Keeps water out of the battery pocket in the underside of a garden robot. The owner opens the pocket a few times in its life, and the seal must work again each time.

From the pocket's centre:
- the pocket's mouth is 59.1 × 94.1 mm, with corners of about 6 mm radius, in a flat plastic face;
- the cover is flat, 71.6 mm wide and 135 mm long, with a lip that enters the mouth; the fillet at the lip's root ends 29.7 and 47.2 mm from the centre lines;
- four spacers, 8 mm across, at ±18.5 and ±60 mm, hold the two faces 2.1 mm apart.

Both faces are moulded and may be a few tenths out of flat. The cover is plastic, so closing force must stay low. Splashes from below, IP45. 30,000 a year.

Solid rubber would need a high force to follow faces a few tenths out of flat, and the plastic cover would bow between its screws. Closed-cell EPDM foam follows them at low pressure, lets no water through its cells, and recovers in part when the cover is opened.

I take 3 mm sheet. In the 2.1 mm gap it is squeezed by 0.9 mm, or 30%, so an error of 0.3 mm still leaves 0.6 mm of squeeze in a new ring. Years in the gap leave a set: if the foam loses half of the 0.9 mm, it is 2.55 mm thick, and the same error leaves 0.15 mm. The grade of foam must therefore keep its set below half of the squeeze over the robot's life.

The ring is 6 mm wide. Its opening, 59.6 × 94.6 mm, starts just outside the mouth and at the foot of the lip's fillet, so it lies flat and the lip centres it. Its outside, 71.6 × 106.6 mm, follows the cover's long edges and ends 2.7 mm short of the spacers. The screws therefore stay outside the seal and need no holes in it.

A flat shape from sheet needs only a steel-rule die.

The model, in OpenSCAD:

```openscad
// Hatch gasket, drawn free. The pocket's centre is at x = -53.5, y = 0; z = 0 lies on the cover, and z runs up toward the pocket.

$fn = 96;

PACK_W = 57;
PACK_L = 92;
PACK_PLAY = 0.3;
POCKET_X = -53.5;
HATCH_LAP = 7;
HATCH_FOAM = 3;

eps = 0.01;

// The battery's pocket, where it is narrowest.
module pocket_edge(out = 0) {
    r = 5.5 + out;
    x = PACK_W / 2 + PACK_PLAY + out;
    y = PACK_L / 2 + PACK_PLAY + out;
    translate([POCKET_X, 0])
        offset(r = r)
            square([2 * (x - r), 2 * (y - r)], center = true);
}

difference() {
    linear_extrude(HATCH_FOAM)
        pocket_edge(HATCH_LAP);
    translate([0, 0, -eps])
        linear_extrude(HATCH_FOAM + 2 * eps)
            pocket_edge(1);
}
```
